Design the closed ring that turns about a horizontal axis in a three-axis test table and carries a payload frame on a second axis at right angles. All sizes run from the axes' crossing point. Trunnions with 104 mm flanges, 56 mm spigots and eight M6 screws on an 89 mm circle meet it 231 mm to each side. Above and below, bearing housings have 100 mm locating noses from 152 to 187 mm, 140 mm bodies, and 162 mm flanges seated at 253 mm with eight M5 screws on a 151 mm circle; the noses must be in line. The frame with its payload sweeps a radius of 165 mm and reaches 151 mm up and down. Outside, nothing may pass 320 mm from the horizontal axis. It carries 250 N, is driven with 48 N m at 750 deg/s², and hides the cables from one trunnion to both housings. A 6 mm dowel on the screw circle clocks each trunnion. Also screwed to the ring are:
- a cap over each housing, by four M5 screws 72 mm each way from the second axis;
- the second axis's hand bolt, on a face 94 mm to the back, 160 to 222 mm down, by four M4 screws, with a 25 mm hole for its plunger and switch;
- the block that takes the horizontal axis's hand bolt, on a face 70 mm to the front, 201 to 231 mm to the right, by four M4 screws;
- trim weights on the outside of either side, 122 mm above and below the horizontal axis, with four M6 threads on a 36 mm circle at each place;
- a cover over each wiring opening, by four M4 screws on a 92 mm circle.

Volume is 30 a year.

Low inertia and a hidden cable way call for a thin hollow ring, so it is an aluminium sand casting round one ring-shaped core. General walls are 8 to 9 mm.

The window is 342 mm wide at the faces and about 340 mm at the parting line, because of 1 degree of draft. The payload's corner passes with 5 mm to spare. The window's height, 305.6 mm at the parting line, clears the frame's 151 mm reach by 1.8 mm.

Bosses 188 mm square carry the inner bearings. As their inner walls alone locate the noses, the outer ones are bored to 141 mm, clear of the 140 mm bodies. Where the trunnions bolt on, the side walls thicken to 18 mm; 48 N m asks only 135 N of friction from each M6 screw.

Openings of 76 mm inside the window, opposite the trunnions, give access to the wiring. The seats of both axes are honed in line after milling, so that the two ends of each axis share one line.

The part in FreeCAD (millimetres):

```python
"""Gimbal."""

import FreeCAD as App
import Part
from FreeCAD import Vector
from math import atan2, cos, degrees, radians, sin, tan

DRAFT = 1
LEAD_IN = 0.6
DRILL_POINT = 140
CORE_R = 5
GIMBAL_X, GIMBAL_Y, GIMBAL_KNEE, GIMBAL_R = 231, 70, 214, 65
WINDOW_X, WINDOW_Z, WINDOW_R = 171, 154, 42
BOSS_HALF, BOSS_CUT, BOSS_END = 94, 24, 253
GIMBAL_WALL, BOSS_FLOOR, BOSS_ROOF, RAIL_PAD_D, RAIL_PAD_IN, RAIL_PAD_OUT = 8, 168, 237, 112, 184, 213
RAIL_COVER_D = 108
RAIL_COVER_SEAT = 173.5
RAIL_COVER_PCD = 92
RAIL_OPENING = 76
BOSS_CABLE_HOLES, BOSS_CABLE_D, BOSS_CAP_SCREW = [(-78, 46), (-78, -46)], 16, 72
TRIM_Z = 122
TRIM_PCD = 36
TRIM_TURN = -15
LOCK_SCREWS = [(x, y) for x in (11.5, 56) for y in (-16, 16)]
LOCK_WAY_AT = 45
LOCK_WAY_D = 25
INNER_LOCK_Z = -160
BLOCK_FROM = 201
BLOCK_SCREWS = [(x, y) for x in (5.5, 24) for y in (-18, 18)]

MIDDLE_FLANGE_PCD, MIDDLE_SPIGOT = 89, 56
INNER_BODY, INNER_NOSE_D = 140, 100
INNER_MOUNT_PCD = INNER_BODY + 11
DOWEL_D = 6
DOWEL_L = 16
DOWEL_TIGHT = 0.03
PITCH = {4: 0.7, 5: 0.8, 6: 1}
ORIGIN, X_AXIS, Z_AXIS = Vector(0, 0, 0), Vector(1, 0, 0), Vector(0, 0, 1)


def polar(r, angle):
    return (r * cos(radians(angle)), r * sin(radians(angle)))


def circle_of(pcd, count, first=0):
    return [polar(pcd / 2, first + k * 360 / count) for k in range(count)]


def corners(x, y):
    return [(x, y), (-x, y), (-x, -y), (x, -y)]


def around(centres, points):
    return [(x + u, y + v) for x, y in centres for u, v in points]


def both_halves(points):
    return points + [(-x, y) for x, y in reversed(points)]


def octagon(half, cut):
    return both_halves([(half - cut, -half), (half, cut - half), (half, half - cut), (half - cut, half)])


def plane(origin, x_dir, z_dir):
    x, z = Vector(*x_dir), Vector(*z_dir)
    return App.Placement(Vector(*origin), App.Rotation(x, z.cross(x), z, "ZXY"))


def above(z):
    return plane((0, 0, z), (1, 0, 0), (0, 0, 1))


def below(z):
    return plane((0, 0, z), (1, 0, 0), (0, 0, -1))


def side(angle, r, z=0):
    """The upright face that looks toward angle, r from the middle; its y is up."""
    return plane((*polar(r, angle), z), (*polar(1, angle + 90), 0), (*polar(1, angle), 0))


RIGHT = 0
LEFT = 180


def shifted(face, x, y, z):
    return face * App.Placement(Vector(x, y, z), App.Rotation())


def placed(shape, face):
    return shape.transformed(face.toMatrix())


def spun(points):
    """A round cutter, from its half section (radius, height)."""
    section = [Vector(r, 0, z) for r, z in points]
    return Part.Face(Part.makePolygon(section + section[:1])).revolve(ORIGIN, Z_AXIS, 360)


def tapped(face, points, m, depth, through=False):
    return face, points, round(m - PITCH[m], 1), depth + (0 if through else 3 * PITCH[m]), m, depth, through


def plain(face, points, d, depth):
    return face, points, d, depth, d, 0, True


def reamed(face, points, d, depth):
    return face, points, round(d - 0.2, 1), depth + 1, d, depth, False


def dowel_seat(face, points, tight=DOWEL_TIGHT):
    return reamed(face, points, DOWEL_D - tight, DOWEL_L / 2)


def drill(shape, groups):
    """Cuts groups of holes from the shape."""
    for face, points, d, depth, size, step, through in groups:
        r, deep, wide = d / 2, depth + 0.2 * through, size / 2
        if 0 < step < depth:
            wall = [(wide, 0), (wide, -step), (r, -step), (r, -deep)]
        else:
            wall = [(wide, 0), (wide, -deep)]
        tip = (0, -deep - r / tan(radians(DRILL_POINT / 2)))
        cutter = spun([(0, 0), *wall, tip])
        shape = shape.cut([placed(cutter, shifted(face, x, y, 0)) for x, y in points])
    return shape


def outline(points, radii=0, grow=0, z=0):
    """A wire of one convex polygon, moved out by grow; radii rounds its corners, all alike or each by its own."""
    count = len(points)
    radii = radii if isinstance(radii, (list, tuple)) else [radii] * count
    points = [Vector(x, y, z) for x, y in points]
    ways = [(points[(i + 1) % count] - points[i]).normalize() for i in range(count)]
    starts, ends, arcs = [], [], []
    for i in range(count):
        a, b = ways[i - 1], ways[i]
        out_a, out_b = Vector(a.y, -a.x, 0), Vector(b.y, -b.x, 0)
        corner = points[i] + (out_a + out_b) * (grow / (1 + a.dot(b)))
        if radii[i]:
            r = radii[i] + grow
            turn = atan2(a.x * b.y - a.y * b.x, a.dot(b))
            start = corner - a * (r * tan(turn / 2))
            first = degrees(atan2(out_a.y, out_a.x))
            arcs.append(Part.makeCircle(r, start - out_a * r, Z_AXIS, first, first + degrees(turn)))
            starts.append(start)
            ends.append(corner + b * (r * tan(turn / 2)))
        else:
            arcs.append(None)
            starts.append(corner)
            ends.append(corner)
    edges = []
    for i in range(count):
        if arcs[i]:
            edges.append(arcs[i])
        edges.append(Part.LineSegment(ends[i], starts[(i + 1) % count]).toShape())
    return Part.Wire(edges)


def drafted(points, radii, face_y, reach, grow=0, angle=DRAFT):
    """A body that parts on the XZ plane: its outline, moved out by grow, holds at face_y and leans in from the parting."""
    sections = [outline(points, radii, grow + (face_y - abs(y)) * tan(radians(angle)), y) for y in (-reach, 0, reach)]
    return Part.makeLoft(sections, True, True).rotated(ORIGIN, X_AXIS, 90)


def bore(shape, face, d, depth, lead=LEAD_IN):
    """Cuts a round seat with a lead-in into a face of the shape."""
    r = d / 2
    mouth = [(r + lead, 0), (r, -lead)] if lead else [(r, 0)]
    return shape.cut(placed(spun([(0, 0), *mouth, (r, -depth), (0, -depth)]), face))


def middle_box(x, y, z):
    return Part.makeBox(x, y, z, Vector(-x / 2, -y / 2, -z / 2))


def lock_seat(face, wall):
    # hand bolt, plunger and switch
    return [tapped(face, LOCK_SCREWS, 4, wall + 2), plain(face, [(LOCK_WAY_AT, 0)], LOCK_WAY_D, wall + 2)]


INNER_LOCK = plane((0, BOSS_HALF, INNER_LOCK_Z), (0, 0, -1), (0, 1, 0))


def mount_holes(face, mount_pcd, cap_screws, cable_holes, cable_d, wall):
    # housing, cap, cable ways
    return [tapped(face, circle_of(mount_pcd, 8, 22.5), 5, 14), tapped(face, cap_screws, 5, 15), plain(face, cable_holes, cable_d, wall + CORE_R + 2)]


GIMBAL_OUTLINE = (both_halves([(BOSS_HALF, -BOSS_END), (GIMBAL_X, -GIMBAL_KNEE), (GIMBAL_X, GIMBAL_KNEE), (BOSS_HALF, BOSS_END)]), [0, GIMBAL_R, GIMBAL_R, 0] * 2)


def window(grow=0):
    """The opening for the inner frame; it widens from the parting outward."""
    return drafted(corners(WINDOW_X, WINDOW_Z), WINDOW_R, GIMBAL_Y, BOSS_HALF + 6, grow, -DRAFT)


def gimbal_skin():
    skin = drafted(*GIMBAL_OUTLINE, GIMBAL_Y, GIMBAL_Y)
    bosses = Part.Face(outline(octagon(BOSS_HALF, BOSS_CUT), z=-BOSS_END)).extrude(Vector(0, 0, 2 * BOSS_END))
    skin = skin.fuse(bosses).removeSplitter()
    skin = skin.cut(window()).removeSplitter()
    return skin.common(middle_box(2 * GIMBAL_X, 3 * BOSS_HALF, 2 * BOSS_END)).removeSplitter()


def gimbal_room():
    """One ring-shaped core, with a pad on each side of each rail."""
    reach = GIMBAL_Y - GIMBAL_WALL
    room = drafted(*GIMBAL_OUTLINE, GIMBAL_Y, reach, -GIMBAL_WALL - 1)
    room = room.cut(window(GIMBAL_WALL + 1)).removeSplitter()
    # The edges between the drafted sides and the front and back
    room = room.makeFillet(CORE_R, [e for e in room.Edges if abs(abs(e.CenterOfMass.y) - reach) < 0.01])
    room = room.cut(middle_box(2 * (BOSS_HALF - GIMBAL_WALL - 2), 3 * BOSS_HALF, 3 * BOSS_END))

    boss = Part.Face(outline(octagon(BOSS_HALF - GIMBAL_WALL, BOSS_CUT - 4), 12, z=BOSS_FLOOR)).extrude(Vector(0, 0, BOSS_ROOF - BOSS_FLOOR))
    rims = [e for e in boss.Edges if min(abs(e.CenterOfMass.z - z) for z in (BOSS_FLOOR, BOSS_ROOF)) < 0.01]
    boss = boss.makeFillet(CORE_R - 1, rims)
    room = room.fuse(boss).removeSplitter()
    room = room.fuse(boss.rotated(ORIGIN, X_AXIS, 180)).removeSplitter()

    for angle in (RIGHT, LEFT):
        inner_pad = Part.makeCone(RAIL_PAD_D / 2 + 8, RAIL_PAD_D / 2 - 2, 10, Vector(0, 0, -10))
        outer_pad = Part.makeCone(RAIL_PAD_D / 2 - 4, RAIL_PAD_D / 2 + 12, 16)
        room = room.cut(placed(inner_pad, side(angle, RAIL_PAD_IN)))
        room = room.cut(placed(outer_pad, side(angle, RAIL_PAD_OUT)))
    return room.removeSplitter()


BOSS_FACES, RAIL_FACES = [above(BOSS_END), below(-BOSS_END)], [side(RIGHT, GIMBAL_X), side(LEFT, GIMBAL_X)]
RAIL_COVER_FACES = [side(LEFT, -RAIL_COVER_SEAT), side(RIGHT, -RAIL_COVER_SEAT)]
RAIL_COVER_POINTS = circle_of(RAIL_COVER_PCD, 4, 45)
TRIMS, TRIM_POINTS = [(0, TRIM_Z), (0, -TRIM_Z)], circle_of(TRIM_PCD, 4, TRIM_TURN)
BLOCK_FACE = plane((BLOCK_FROM, -GIMBAL_Y, 0), (1, 0, 0), (0, -1, 0))
RAIL_COVER_SEATS = [tapped(face, RAIL_COVER_POINTS, 4, RAIL_PAD_IN - RAIL_COVER_SEAT, through=True) for face in RAIL_COVER_FACES]
GIMBAL_LOCK_SEATS = [*lock_seat(INNER_LOCK, GIMBAL_WALL), tapped(BLOCK_FACE, BLOCK_SCREWS, 4, GIMBAL_WALL + 2)]

GIMBAL_HOLES = list(GIMBAL_LOCK_SEATS)
for face in RAIL_FACES:
    # trim weights, trunnion, dowels
    GIMBAL_HOLES += [
        tapped(face, around(TRIMS, TRIM_POINTS), 6, 11),
        tapped(face, circle_of(MIDDLE_FLANGE_PCD, 8, 22.5), 6, 15),
        dowel_seat(face, [(MIDDLE_FLANGE_PCD / 2, 0)])]
for face in BOSS_FACES:
    GIMBAL_HOLES += mount_holes(face, INNER_MOUNT_PCD, corners(BOSS_CAP_SCREW, BOSS_CAP_SCREW), BOSS_CABLE_HOLES, BOSS_CABLE_D, BOSS_END - BOSS_ROOF)

part = gimbal_skin().cut(gimbal_room())
for face in BOSS_FACES:
    part = bore(part, face, INNER_BODY + 1, BOSS_END - BOSS_ROOF + 1)
    part = bore(part, shifted(face, 0, 0, BOSS_FLOOR - BOSS_END), INNER_NOSE_D, BOSS_FLOOR - WINDOW_Z + 3)
for face, seat in zip(RAIL_FACES, RAIL_COVER_FACES):
    part = bore(part, face, MIDDLE_SPIGOT, GIMBAL_X - RAIL_PAD_OUT + 1)
    part = bore(part, shifted(seat, 0, 0, 6), RAIL_COVER_D + 2, 6, 0)
    part = bore(part, seat, RAIL_OPENING, RAIL_PAD_IN - RAIL_COVER_SEAT + 1, 0)
part = drill(part, GIMBAL_HOLES + RAIL_COVER_SEATS)

result = part.removeSplitter()
Part.show(result)
```
